- Holds the top of a robot's removable rear shell to a horizontal steel plate inside the body.
- Datum: robot's middle plane (x), y rearward, floor (z).
- The plate is 3 mm thick, top face at z = 811, with two 4.5 holes at x = ±13, y = 170. Screws come from below, through the cargo doorway, and are undone at service.
- The shell is 3 mm ABS. At x = 0 its outside lies at y = 202.6 at z = 811, and 199.6 at z = 823; it curves away slightly to both sides.
- Near the middle, other units stand on the plate up to y = 148.
- Load: a pull of 80 N on the shell, beyond which the robot rolls away. Indoors.
- Quantity: 100 a year.

This is a block that stays on the shell and takes two M4 screws from below. One face must match a doubly curved skin, so I print it in PA12 at this volume.

It is 40 wide and 12 high, and reaches from y = 163 to the shell, about 36 mm at the foot. Its back is cut to the shell's inside less 0.15 for adhesive. The bond is about 40 x 12 = 480 mm², so an 80 N pull loads it with 0.17 MPa. The flat foot stands on the plate, so the screws clamp it without bending the shell, provided that it is bonded in place: screw it to the plate, try the shell in its place, and file the block's back if it holds the shell off, since the 0.15 leaves little room for a shell that lies too far in. Then spread gap-filling adhesive on the back, and set the shell in its place against it. Bonded on the bench, it could sit a millimetre off with the scatter of the formed shell, and the 4.5 holes give an M4 screw only 0.25 mm each way.

Two 5 mm holes go right through at x = ±13 for melted-in brass inserts, 8 mm long, because screws driven into plain nylon would wear out with repeated service. There are 7 mm from each hole's centre to the front and side faces, enough wall round the insert.

CAD program (CadQuery, mm):

```python
"""Shell anchor."""

import functools
import math
import cadquery as cq

BOND = 0.15  # glue line
WALL = 3  # formed skins
EGG = tuple((z, -a, a, -b, b, full, full) for z, a, b, full in (
    (136, 62, 32, 0), (200, 122, 90, 0), (291, 190, 155, 0.02), (403, 218, 197, 0.09), (524, 230, 213, 0.11), (643, 240, 216, 0.08),
    (762, 240, 214, 0.05), (850, 232, 196, 0.06), (917, 216, 149, 0.12), (973, 181, 111, 0.22), (1007, 122, 81, 0.3)))
TOP_Z = 808
TOP_T = 3
ANCHOR_SCREWS = ((-13, 170), (13, 170))
INSERT_D = 5


def skin_point(rows, s, turn):
    """The point of a skin at station s (0 at the lower pole, 1 a section) and at an angle round it: a cubic B-spline over the sections."""
    def ring(k):
        size = 1 if 0 < k <= len(rows) else 0 if k in (0, len(rows) + 1) else -1
        z, x0, x1, y0, y1, flank, end = rows[min(max(k - 1, 0), len(rows) - 1)]
        c, n = math.cos(turn), math.sin(turn)
        return ((x0 + x1 + size * (x1 - x0) * c * (1 + flank * n * n)) / 2, (y0 + y1 + size * (y1 - y0) * n * (1 + end * c * c)) / 2, z)

    k, t = int(s), s % 1
    weights = ((1 - t) ** 3, 3 * t ** 3 - 6 * t * t + 4, -3 * t ** 3 + 3 * t * t + 3 * t + 1, t ** 3)
    return cq.Vector(*(sum(w * v for w, v in zip(weights, values)) / 6 for values in zip(*(ring(k + i) for i in (-1, 0, 1, 2)))))


@functools.cache
def skin(rows, out=0.0):
    """The smooth solid of these sections, grown by out all round."""
    around, count, step, wires = 36, 3 * len(rows) + 3, 0.001, []
    for i in (0, 0.4, *range(1, count), count - 0.4, count):
        s, points = 0.12 + (len(rows) + 0.76) * i / count, []
        for j in range(around):
            turn = math.radians(95 + 360 * j / around)
            here = skin_point(rows, s, turn)
            normal = (skin_point(rows, s, turn + step) - here).cross(skin_point(rows, s + step, turn) - here).normalized()
            points.append(here + normal * out)
        if i in (0, count):
            level = sum(p.z for p in points) / around
            points = [cq.Vector(p.x, p.y, level) for p in points]
        wires.append(cq.Wire.assembleEdges([cq.Edge.makeSpline(points, periodic=True, parameters=list(range(around + 1)))]))
    return cq.Solid.makeLoft(wires)


def level(z):
    return cq.Workplane("XY", origin=(0, 0, z))


inserts = level(TOP_Z + TOP_T).pushPoints(ANCHOR_SCREWS).circle(INSERT_D / 2).extrude(12)

anchor = (
    level(TOP_Z + TOP_T)
    .center(0, ANCHOR_SCREWS[0][1] - 7 + 50 / 2)
    .rect(2 * ANCHOR_SCREWS[1][0] + 14, 50)
    .extrude(12)
    .edges("|Z")
    .fillet(4)
    .cut(inserts)
    .intersect(cq.Workplane(obj=skin(EGG, -WALL - BOND)))
)

result = anchor
```
